- Last wheel and output shaft of a steering servo: 0.59 N m at stall, with 27 N sideways 21.2 mm above the datum.
- Datum: the deck face it stands on, z up.
- Bearings: deck bore, 5 mm across, from the datum down and free to z -2.2; bronze bush, 6 mm bore, z 9.7 to 12.7.
- Driving pinion 11 mm away: 13 teeth, module 0.4, shift +0.4, z 4.2 to 7.55. Above it, a wheel of 7.4 mm radius on the same axis reaches z 9.15. Below it, another of 7.7 mm radius runs from z 0.3 to 1.3. The reduction is 42:13.
- Side walls 17.9 mm apart.
- Sensor shaft from below, on the axis: 3 mm, flat 0.8 mm from centre, split, tip at z 4.1. At mid-travel the flat faces away from the pinion. It must follow without play and take no side load.
- Fixed stop ribs outside radius 4.6, from z 7.75 up, for 90 degrees each way from the side opposite the pinion.
- Standard 25-tooth horn spline, 5.8 mm; horn's socket from z 14.4 to 17.3, held by an M2.5 screw.
- 100,000 a year.

Wheel, two journals, stop, sensor socket and spline share one axis, so they are one piece of hardened 42CrMo4. Metal injection moulding gives all but the thread. The last mesh's 70 N on a 3 mm face is 58 MPa before the form factor, too much for plastic.

The 42-tooth wheel is 17.3 mm across and fits between the walls. A relief 1.8 mm deep underneath saves metal and leaves a 1.2 mm web.

The journals are 4.96 and 5.96 mm, for 0.04 mm of play. A 6.7 mm collar ends 0.25 mm under the bush and sets the end play. It just clears the neighbouring wheel.

A lug, 2 mm wide and 2 mm high, meets the stop ribs.

The sensor's socket is wide in the foot, so bearing loads miss the sensor. Higher up it tapers by 1 degree and grips the shaft's tip across its flat. From above, an M2.5 thread 6.5 mm deep takes the horn's screw.

CAD program (FreeCAD, mm):

```python
"""Output gear."""

import math
import FreeCAD as App
import Part
from FreeCAD import Vector

BLEND = 0.3
DRAFT = 0.5
BOSS_DRAFT = 1
LEAD = 0.3
EDGE = 0.1
CLEAR, END_PLAY, RUN_PLAY = 0.2, 0.25, 0.04  # between pieces that pass; along shafts; in bearings
WHEEL_GAP = 0.35  # between wheels that overlap, more than their end play
STAGES = [(0.3, 10, 50, 0.4, 1), (0.3, 12, 48, 0.4, 2.2), (0.3, 12, 48, 0.4, 1.6), (0.4, 13, 42, 0.4, 3)]
PRESSURE_ANGLE, BACKLASH = 20, 0.05  # the backlash comes off the wheels
THICKER = (0, 0.06, 0, 0)  # by stage: the acetal pinion's teeth gain what its steel wheel's lose
FACES = [stage[-1] for stage in STAGES]
PAD_TOP = 23.2  # the datum; constants ending in _Z or _TOP are heights above the servo's underside
WHEEL_1_Z = 23.5  # undersides of the gears
WHEEL_2_Z = WHEEL_1_Z + FACES[0] + WHEEL_GAP
GEAR_3_Z = WHEEL_2_Z + FACES[1]
WHEEL_4_Z = GEAR_3_Z + WHEEL_GAP
JOURNAL_D, FOOT_D, FOOT_L = 6, 5, 1.9  # bores of the bush and the deck
HUB_D, COLLAR_D, RELIEF_D, RELIEF_DEPTH = 6, 6.7, 13, 1.8
BUSH_L = 3
BUSH_Z = 32.9
SPLINE_TEETH = 25
SPLINE_D = 5.8
SPLINE_ROOT = 5.3
SPLINE_Z, SHAFT_TOP, SOCKET_L = 37.3, 40.5, 6.7
SOCKET_KNEE = 2  # above the shoulder, where the potentiometer's socket begins to taper
LUG_R = (5, 7.4)
LUG_W = 2
LUG_H = 2
THREAD_D = 2.5
THREAD_L = 6.5
TAP_DRILL = 2.05
TAP_HOLE_L = 9
POT_SHAFT_D = 3
POT_FLAT = 0.8


def lean(height, draft=DRAFT):
    return abs(height) * math.tan(math.radians(draft))


def polar(radius, angle):
    return Vector(radius * math.cos(angle), radius * math.sin(angle), 0)


def inset_outline(corners, inset, z):
    """A counterclockwise polygon moved inwards, or outwards if inset is negative, with arcs where its sides part."""
    normals = []
    for start, end in zip(corners, corners[1:] + corners[:1]):
        side = end - start
        normals.append(Vector(-side.y, side.x, 0).normalize())
    joints = []
    for i, corner in enumerate(corners):
        before, after = normals[i - 1], normals[i]
        middle = (before + after).normalize()
        centre = corner + Vector(0, 0, z)
        if before.cross(after).z * inset < 0:
            joints.append([centre + normal * inset for normal in (before, middle, after)])
        else:
            joints.append([centre + middle * (inset / middle.dot(after))])
    edges = []
    for joint, following in zip(joints, joints[1:] + joints[:1]):
        if len(joint) == 3:
            edges.append(Part.Arc(*joint).toShape())
        edges.append(Part.LineSegment(joint[-1], following[0]).toShape())
    return Part.Wire(edges)


def turned(*points):
    """A round solid through (diameter, height) points, about an upright axis."""
    outline = [Vector(0, 0, points[0][1])]
    outline += [Vector(d / 2, 0, z) for d, z in points]
    outline += [Vector(0, 0, points[-1][1]), outline[0]]
    return Part.Face(Part.makePolygon(outline)).revolve(Vector(0, 0, 0), Vector(0, 0, 1), 360)


def boss(d, tip, root, draft=BOSS_DRAFT):
    """A drafted round boss or core pin, d across at its tip."""
    return turned((d, tip), (d + 2 * lean(tip - root, draft), root))


def wheel_teeth(stage, toward, z=0):
    """Involute outline with round roots. A wheel points a gap toward its mate."""
    module, _, count, shift, _ = STAGES[stage]
    shift = -shift
    alpha, pitch, step = math.radians(PRESSURE_ANGLE), module * count / 2, 2 * math.pi / count
    base, tip = pitch * math.cos(alpha), module * (count / 2 + 1 + shift)
    root = tip - 2.25 * module
    form = max(base, root + 0.25 * module)
    thickness = module * (math.pi / 2 + 2 * shift * math.tan(alpha)) - BACKLASH - THICKER[stage]

    def half_angle(radius):
        roll = math.acos(base / radius)
        return thickness / (2 * pitch) + math.tan(alpha) - alpha - math.tan(roll) + roll

    radii = [form + (tip - form) * k / 4 for k in range(5)]
    rising, falling = ([polar(r, side * half_angle(r)) for r in radii] for side in (-1, 1))
    rising_flank, falling_flank = Part.BSplineCurve(), Part.BSplineCurve()
    rising_flank.interpolate(rising)
    falling_flank.interpolate(falling[::-1])
    tooth = [
        rising_flank.toShape(),
        Part.Arc(rising[-1], Vector(tip, 0, 0), falling[-1]).toShape(),
        falling_flank.toShape(),
        Part.Arc(falling[0], polar(root, step / 2), polar(form, step - half_angle(form))).toShape(),
    ]
    turns = [toward + (k + 0.5) * 360 / count for k in range(count)]
    outline = Part.Wire([edge.rotated(Vector(0, 0, 0), Vector(0, 0, 1), turn) for turn in turns for edge in tooth])
    return Part.Face(outline).translated(Vector(0, 0, z))


def spline_corners():
    step = 2 * math.pi / SPLINE_TEETH
    corners = ((SPLINE_D, -0.1), (SPLINE_D, 0.1), (SPLINE_ROOT, 0.4), (SPLINE_ROOT, 0.6))  # shares of a pitch
    return [polar(d / 2, (k + share) * step) for k in range(SPLINE_TEETH) for d, share in corners]


# Heights run from the shoulder that stands on the deck.
wheel, collar, spline, top = (z - PAD_TOP for z in (WHEEL_4_Z, BUSH_Z - END_PLAY, SPLINE_Z, SHAFT_TOP))
foot, journal, face = FOOT_D - RUN_PLAY, JOURNAL_D - RUN_PLAY, wheel + FACES[3]

# the splines' draft counts from spline - LEAD; they start just above it, still inside the journal's end
sections = [
    inset_outline(spline_corners(), lean(z - (spline - LEAD), DRAFT / 2), z)
    for z in (spline - LEAD + 0.02, top)
]
splines = Part.makeLoft(sections, True, True).common(
    turned((SPLINE_D + 2 * EDGE, spline - LEAD), (SPLINE_D + 2 * EDGE, top - LEAD - EDGE), (SPLINE_D - 2 * LEAD, top))
)

# stop lug
x1, x2, y = LUG_R[0] + BLEND, LUG_R[1] - BLEND, LUG_W / 2 - BLEND
lug_centres = [Vector(x1, -y, 0), Vector(x2, -y, 0), Vector(x2, y, 0), Vector(x1, y, 0)]
lug = Part.makeLoft(
    [inset_outline(lug_centres, -BLEND, face), inset_outline(lug_centres, lean(LUG_H) - BLEND, face + LUG_H)],
    True,
    True,
)

gear = wheel_teeth(3, toward=180, z=wheel).extrude(Vector(0, 0, FACES[3]))
gear = gear.cut(boss(RELIEF_D, wheel + RELIEF_DEPTH, wheel))
# foot, hub, thrust collar, journal and spline
for piece in (
    turned((foot - 2 * LEAD, -FOOT_L), (foot, LEAD - FOOT_L), (foot, 0)),
    boss(HUB_D, 0, wheel + RELIEF_DEPTH),
    boss(COLLAR_D, collar, face),
    turned((journal, collar), (journal, BUSH_Z + BUSH_L - PAD_TOP), (journal - EDGE, spline - LEAD), (SPLINE_ROOT - 2 * EDGE, spline)),
    splines,
    lug,
):
    gear = gear.fuse(piece)
gear = gear.removeSplitter()

# keyed socket for the potentiometer, whose tapered end grips the shaft's tip across its flat
floor = SOCKET_L - FOOT_L
grip = lean(floor - SOCKET_KNEE, BOSS_DRAFT)
flat = Part.Face(Part.makePolygon([
    Vector(-POT_SHAFT_D, -POT_SHAFT_D, -FOOT_L),
    Vector(POT_FLAT, -POT_SHAFT_D, -FOOT_L),
    Vector(POT_FLAT, -POT_SHAFT_D, SOCKET_KNEE),
    Vector(POT_FLAT - grip, -POT_SHAFT_D, floor),
    Vector(-POT_SHAFT_D, -POT_SHAFT_D, floor),
    Vector(-POT_SHAFT_D, -POT_SHAFT_D, -FOOT_L),
])).extrude(Vector(0, 2 * POT_SHAFT_D, 0))
key = turned((POT_SHAFT_D, -FOOT_L), (POT_SHAFT_D, SOCKET_KNEE), (POT_SHAFT_D - 2 * grip, floor)).common(flat)
gear = gear.cut(key)
# its mouth, wide in the foot so that the shaft takes no side load, and the horn screw's hole
gear = gear.cut(turned((POT_SHAFT_D + CLEAR, -FOOT_L), (POT_SHAFT_D + CLEAR, 0), (POT_FLAT, POT_SHAFT_D / 2)))
gear = gear.cut(turned((THREAD_D, top), (THREAD_D, top - THREAD_L), (TAP_DRILL, top - THREAD_L), (TAP_DRILL, top - TAP_HOLE_L)))

result = gear.removeSplitter()
Part.show(result)
```
